Behind the crank of a small two-stroke, a backplate closes the crank chamber. The joint between them must hold the pumping pressure that feeds the engine.

- Crankcase rear face: a 28.6 mm circle merged with a 26.4 mm square, whose corners are rounded to 2.5 mm. The chamber in it is 24.8 mm across.
- Backplate: the same outline, with a 24.7 mm spigot entering the chamber.
- Four 3-48 screws (2.5 mm) at ±10.7 mm from the centre, both ways.
- With the two faces touching, the spigot's end would stand 0.4 mm behind the crankpin, and the shaft can move back by 0.4 mm. They must never meet.
- Methanol fuel with castor oil; warm.
- 20,000 a year.

This joint has two jobs: it seals two castings, and it sets the gap behind the crankpin. Card 0.5 mm thick does both. Squeezed by about 15% it is still over 0.4 mm thick, and that much stays free when the shaft is pushed right back.

I use oil-proof gasket card, cut on a steel-rule die. The outline follows the two castings, so nothing sticks out, and the inside follows the 24.8 mm chamber. At the sides that leaves a band 1.9 mm wide.

The screw holes are 3.1 mm, easy to line up. They leave 1.2 mm of card towards the chamber and 0.95 mm at the corners, which are the places to watch in cutting and handling.

The model, in FreeCAD:

```python
"""Backplate gasket."""

import math

import FreeCAD as App
import Part
from FreeCAD import Vector

DRAFT = 1.5
CLEAR_4 = 3.1
GASKET_T = 0.5
CASE_D = 28.6
BOSS_SQUARE = 26.4
BOSS_R = 2.5
CHAMBER_D = 24.8
BACK_SCREW_PITCH = 21.4
CORNERS = (1, 1), (-1, 1), (-1, -1), (1, -1)
BACK_SCREWS = [(y * BACK_SCREW_PITCH / 2, z * BACK_SCREW_PITCH / 2) for y, z in CORNERS]


def lean(depth, angle=DRAFT):
    return depth * math.tan(math.radians(angle))


def upright_edges(shape):
    return [e for e in shape.Edges if abs(e.tangentAt(e.FirstParameter).z) > 0.999]


def back_outline(thickness):
    """The crankcase's rear face, which backplate and gasket follow."""
    width = BOSS_SQUARE
    height = BOSS_SQUARE + lean(BOSS_R)
    boss = Part.makeBox(width, height, thickness, Vector(-width / 2, -height / 2, 0))
    boss = boss.makeFillet(BOSS_R, upright_edges(boss))
    # the cylinder's seam is turned into a corner of the boss
    case = Part.makeCylinder(CASE_D / 2, thickness).rotated(Vector(0, 0, 0), Vector(0, 0, 1), 45)
    outline = case.fuse(boss).removeSplitter()
    notches = [
        e
        for e in upright_edges(outline)
        if abs(math.hypot(e.CenterOfMass.x, e.CenterOfMass.y) - CASE_D / 2) < 0.01
    ]
    return outline.makeFillet(1.2, notches)


holes = [Part.makeCylinder(CHAMBER_D / 2, GASKET_T)]
holes += [Part.makeCylinder(CLEAR_4 / 2, GASKET_T, Vector(x, y, 0)) for x, y in BACK_SCREWS]
gasket = back_outline(GASKET_T).cut(holes)

result = gasket
Part.show(result)
```
